- Holds one end of five track rollers in a crawler's side frame and stiffens the lower edge of the wall there. 800 a year.
- Datum: axle of the rearmost roller. The others follow forward every 115.2.
- The wall is 8 thick. Each shaft end, 26 in diameter with flats 20 apart, sits in a slot that opens at the wall's lower edge, 25 below the axles. The slot's closed end carries the weight.
- Each shaft has an M12 thread in its end, reached from outside the wall, with a 24 mm washer.
- Steering pushes the rollers endways, up to 4.7 kN in all.
- A cross member between the walls begins 512 ahead of the datum. The wall bends most near its root.
- Free space on the wall: from 78 behind the datum, and up to 25 above the axles.
- Mud, stones, water.

The slots weaken the wall's edge and leave the shafts free endways. One strip across all five cures both, where five separate caps would leave the edge weak between them.

It is 6 mm S235, laser-cut, 640 long and 34 high. Centred on the axles, it covers each 26 mm shaft end with 4 to spare above and below. The upper edge stays 8 below the limit, which leaves room for a weld.

Five 13 mm holes, the first 32 from the rear end, take the M12 screws. These draw the shafts against the strip, so endways load goes into plate. The front end runs 96 past the root of the cross member, so the doubled edge does not stop where the wall bends most. The strips are welded on in pairs, with gauge shafts bolted between them to set the gap.

CAD program (build123d, mm):

```python
"""Roller rail. Doubles the wall's lower edge, shuts the axle slots and takes the rollers' bolts; each pair is welded with gauge shafts bolted between.
x runs forward from the sprocket's axle, so the rearmost roller's axle lies at x = 291.6; y = 0 is the height of the rollers' axles, and z = 0 lies on the wall."""

from build123d import *

PITCH = 72
LINKS = 42
SPROCKET_TEETH = 13
WHEELBASE = (LINKS - SPROCKET_TEETH) * PITCH / 2
ROLLERS = 5
ROLLER_STEP = (2 - 2 / ROLLERS) * PITCH  # the rollers pass over the core bars one after the other, a fifth of a pitch apart
ROLLER_Y = [WHEELBASE / 2 + (k - (ROLLERS - 1) / 2) * ROLLER_STEP for k in range(ROLLERS)]
THREADS = {6: (1, 5, 6.6), 8: (1.25, 6.8, 9), 10: (1.5, 8.5, 11), 12: (1.75, 10.2, 13)}
ROLLER_RAIL_T, ROLLER_RAIL_H, ROLLER_RAIL_FROM, ROLLER_RAIL_TO = 6, 34, ROLLER_Y[0] - 32, 900  # it runs on past the cross member's root

with BuildPart() as rail:
    with BuildSketch():
        with Locations((ROLLER_RAIL_FROM, 0)):
            RectangleRounded(ROLLER_RAIL_TO - ROLLER_RAIL_FROM, ROLLER_RAIL_H, 6, align=(Align.MIN, Align.CENTER))
        with Locations(*[(y, 0) for y in ROLLER_Y]):
            Circle(THREADS[12][2] / 2, mode=Mode.SUBTRACT)
    extrude(amount=ROLLER_RAIL_T)

result = rail.part
```
